- Closes one end of the steel box behind an operator's panel, and gives a removable lid something to screw to.
- Datum: centre of the box's end, x along its 120 mm side.
- Box: steel tube 120 x 60 mm, 3 mm wall, 6 mm outer corner radius, sawn square.
- Lid: same outline, 3 mm thick, with 4.5 mm holes at (±48, ±21).
- The lid carries a 76 g signal lamp. The lamp's nut sits behind the lid at the datum, 34.6 mm over its corners and 10 mm high.
- Other nuts and bushes of up to that size are fitted inside the box through this end.
- Indoor use. Outer faces are coated and visible.
- Two per cell, 80 a year.

The tube's 3 mm wall is too thin to tap from its end, so the lid needs a frame. I cut one from 4 mm S235 with the tube's own outline, 120 x 60 mm with 6 mm corners. It lies on the sawn end and is welded from outside, and the seam is ground flush so that box and lid look like one piece.

The opening is 78 x 38 mm. The 34.6 mm nut passes with 1.7 mm on each side, and there is length left to get fingers and wires in.

Four M4 threads at (±48, ±21) go right through, giving 5.7 turns in 4 mm. They lie beyond the opening's corners and 4 mm or more inside the tube's wall, clear of the weld. I tap them after welding, so heat can't pull them out of place.

The blank is laser cut.

CAD program (OpenSCAD, mm):

```openscad
// Head end.

$fn = 96;

POST_WALL = 3;
HEAD_BOX = [184, 120, 60];
HEAD_END_T = 4;
HEAD_SCREWS = [48, 21];
HEAD_SCREW_D = 4;
WINDOW = [78, 38];
WINDOW_R = 8;
eps = 0.5;

function corners(x, y) = [[x, y], [-x, y], [-x, -y], [x, -y]];

module rounded_rectangle(size, r) {
    offset(r = r)
        square([size[0] - 2 * r, size[1] - 2 * r], center = true);
}

module head_end_threads() {
    for (p = corners(HEAD_SCREWS[0], HEAD_SCREWS[1]))
        translate([p[0], p[1], -eps])
            cylinder(d = HEAD_SCREW_D, h = HEAD_END_T + 2 * eps);
}

// It lies on the tube's sawn end; the seam is welded from outside and ground flush.
module head_end() {
    difference() {
        linear_extrude(height = HEAD_END_T)
            difference() {
                rounded_rectangle([HEAD_BOX[1], HEAD_BOX[2]], 2 * POST_WALL);
                rounded_rectangle(WINDOW, WINDOW_R);
            }
        head_end_threads();
    }
}

head_end();
```
